A toy drone senses hands with an infrared LED at each side of its rim. Each LED needs a holder that also stops stray light from reaching the craft's receiver. The datum is the back of the LED's flange, on its axis, positive outward.

- LED: body 3 mm across, front at 5.2 mm; flange 3.8 mm across and 1 mm thick; two legs behind, 2.5 mm apart.
- Frame: a 5.1 mm round hole. It is a half-round saddle from 1.3 to 4.2 mm, then a full ring to at least 5.8 mm.
- The rim's outer face is at 8.8 mm; nothing may stand beyond it.
- It must hold through 1.5 m falls and go in by hand.
- Two per craft, 400,000 a year.

A length of black silicone tube does both jobs: it grips by its own squeeze and blocks light. It needs no tool of its own, only a cut to length.

The tube is 5.5 mm outside and 3.5 mm inside. In the frame's 5.1 mm ring it is squeezed by 0.4 mm. Since rubber keeps its volume, the bore there closes toward 2.8 mm, which stops the 3 mm LED from sliding outward. The 3.8 mm flange stretches the bore and is gripped by it.

At 9.5 mm long, it runs from 2.5 mm behind the flange to 7.0 mm in front. The back covers the roots of the legs. The front stands 1.8 mm beyond the lens, so light leaving the tip at more than about 45 degrees meets the black wall. It ends 1.8 mm inside the rim's face.

The model, in build123d:

```python
"""Side sleeve. Its inner end is at z = 0, 2.5 mm behind the LED's flange; +z points outward."""

from build123d import *

SLEEVE_D = 5.5
SLEEVE_BORE = 3.5
SIDE_SLEEVE_L = 9.5
outer = SLEEVE_D
inner = SLEEVE_BORE
length = SIDE_SLEEVE_L

with BuildPart() as piece:
    with BuildSketch():
        Circle(outer / 2)
        Circle(inner / 2, mode=Mode.SUBTRACT)
    extrude(amount=length)

result = piece.part
```
